Behind the robot's cleaning roller, loose dirt can escape under the housing. We want a flexible barrier there that gives way to carpet edges and sills. The robot drives forwards at 0.3 m/s.

Measure from the roller's axis, which is 19.3 mm above a hard floor. The roller's radius is also 19.3 mm and its brushes are 158.8 mm long. Your part hangs from a flat ABS guard whose underside is 5 mm above the floor. The free land runs from 15.5 to 24.7 mm behind the axis. Two finger slots begin at 21.8 mm, and you may overlap them by up to 1 mm. At one end a raised strip limits the part to 80.5 mm from the middle. It mustn't touch the roller or drag on a hard floor. We build 60,000 robots a year.

The section is the same from end to end, so this is an extruded strip of natural rubber, cut to 161 mm. That covers the brushes with about 1 mm to spare at each end.

It has an L-shaped section, 1 mm thick throughout. A 5 mm flange is bonded to the guard, and the lip hangs from its front edge, 17.3 mm behind the roller's axis. The lip reaches 3 mm below the guard. That leaves 2 mm over a hard floor, so it doesn't drag, but fine dirt can still pass there.

At its nearest corner the lip is √(17.3² + 14.3²) = 22.4 mm from the axis, 3 mm clear of the roller. The flange lies behind the lip, so an edge met in forward travel folds the lip back under it. That push presses the rear of the bond shut but pulls at its front edge, where peeling would start. The glue must therefore run right up to the front edge along the whole 161 mm.

The part in FreeCAD (millimetres):

```python
"""Scraper lip. Soft lip behind the roller, which folds back over an edge.

The origin is the middle of the lip's front edge on the guard's underside, 17.3 mm behind the roller's axis and 14.3 mm below it; y points to the robot's rear, z up.
"""

import FreeCAD as App
import Part
from FreeCAD import Vector

HOUSING_X = 86.5

SCRAPER_L = 2 * HOUSING_X - 12
SCRAPER = [(0, 0), (0, -3), (1, -3), (1, -1), (5, -1), (5, 0)]  # y and z, from the guard's underside

points = [Vector(-SCRAPER_L / 2, y, z) for y, z in SCRAPER]
lip = Part.Face(Part.makePolygon(points + points[:1])).extrude(Vector(SCRAPER_L, 0, 0))

result = lip
Part.show(result)
```
